Two AA cells lie side by side in a toy's battery bay, 15.6 mm apart and pointing opposite ways; this part joins the plus of one to the minus of the other. It drops into a slot 26.8 mm wide and 0.8 mm thick against the bay's end wall. From the bay's floor, the cell axes are 7.3 mm up and the slot is open to 17.8 mm. The floor is 1.5 mm thick, with an opening 3.8 by 0.8 mm under the slot's middle through which the part can be secured. Lips 2 mm from the end wall stop a reversed cell, which must not touch. A coil spring, 4.0 mm inside, is soldered on at the minus cell and presses with up to 5.5 N. Current is 0.45 A, briefly 1 A. The yearly need is 200,000.

A flat strip with two raised points does the whole job, so it is stamped from 0.3 mm DC01 steel and nickel plated for contact and soldering.

The plate is 26.6 by 12 mm, which leaves 0.1 mm a side in its slot. Two dimples sit 15.6 mm apart on the cell axes, each 1 mm high. With the plate's thickness they stand 1.3 mm from the end wall: a cell's cap reaches between the lips to touch one, while a reversed cell's flat end stops 0.7 mm short. The other dimple is 3.9 mm across at its base and centres the 4.0 mm spring.

A 3.2 mm tab passes through the floor and is bent over behind it to an inside radius of 0.6 mm, which holds the plate without a screw. The tab has a 1.5 mm hole.

CAD program (build123d, mm):

```python
"""Double contact, as fitted. x runs across the bay, y up from the plate's lower edge, 0.1 above the bay's floor, and z from the end wall toward the cells.

It is stamped, and dropped into its slot, with the tab straight: fitted = False draws it so.
"""

import math
from build123d import *

THIN = 1.5
DRAFT = 0.8
PLAY = 0.1  # from the bay's floor to the plate above it, and to the bent tab below it
CELL_PITCH = 15.6
CELL_X = 35
BAY_FLOOR = 27.7
STRIP, CONTACT_W, CONTACT_H, DIMPLE_D, DIMPLE_H = 0.3, 11, 12, 1.9, 1
TAB_W, TAB_L, TAB_R, TAB_HOLE, TAB_HOLE_D = 3.2, 5.8, 0.6, 2.8, 1.5
Y = Vector(0, 1, 0)
Z = Vector(0, 0, 1)
UP = (Align.CENTER, Align.CENTER, Align.MIN)


def tan(degrees):
    return math.tan(math.radians(degrees))


def post(at, way, d, length, draft=DRAFT):
    """A round post or core pin, d across where it starts, that widens along its way by the draft."""
    plane = Plane(origin=at, z_dir=way)
    return Solid.make_cone(d / 2, d / 2 + length * tan(draft), length, plane) if draft else Solid.make_cylinder(d / 2, length, plane)


def cells_of(count):
    """Where a contact's cells lie, from its middle."""
    return [(k - (count - 1) / 2) * CELL_PITCH for k in range(count)]


def bent_tab():
    """The tab, from where it leaves the contact's plate and bends toward z."""
    with BuildPart() as strip:
        with BuildSketch(Plane.YZ):
            with BuildLine():
                bend = JernArc((-TAB_BEND, STRIP / 2), (-1, 0), TAB_R + STRIP / 2, -90)
                PolarLine(bend @ 1, TAB_L - TAB_BEND - bend.length, direction=bend % 1)
            trace(line_width=STRIP)
        extrude(amount=TAB_W / 2, both=True)
    return strip.part


DIMPLE_Y = CELL_X - BAY_FLOOR - PLAY
TAB_BEND = THIN + 2 * PLAY - TAB_R  # below the plate's edge
TAB_FLAT_HOLE = STRIP + TAB_R - TAB_HOLE - TAB_BEND - math.pi / 2 * (TAB_R + STRIP / 2)
count = 2
fitted = True

with BuildPart() as plate:
    with BuildSketch():
        RectangleRounded(CONTACT_W + (count - 1) * CELL_PITCH, CONTACT_H, 0.8, align=(Align.CENTER, Align.MIN))
        Rectangle(TAB_W, TAB_BEND if fitted else TAB_L, align=(Align.CENTER, Align.MAX))
    extrude(amount=STRIP)
    for z, mode in ((STRIP, Mode.ADD), (0, Mode.SUBTRACT)):
        with Locations(*[(x, DIMPLE_Y, z) for x in cells_of(count)]):
            Cone(DIMPLE_D / 2 + DIMPLE_H, DIMPLE_D / 2, DIMPLE_H, align=UP, mode=mode)
    if fitted:
        add(bent_tab())
        add(post((0, -1, TAB_HOLE), -Y, TAB_HOLE_D, 2, 0), mode=Mode.SUBTRACT)
    else:
        add(post((0, TAB_FLAT_HOLE, -1), Z, TAB_HOLE_D, 2, 0), mode=Mode.SUBTRACT)

result = plate.part
```
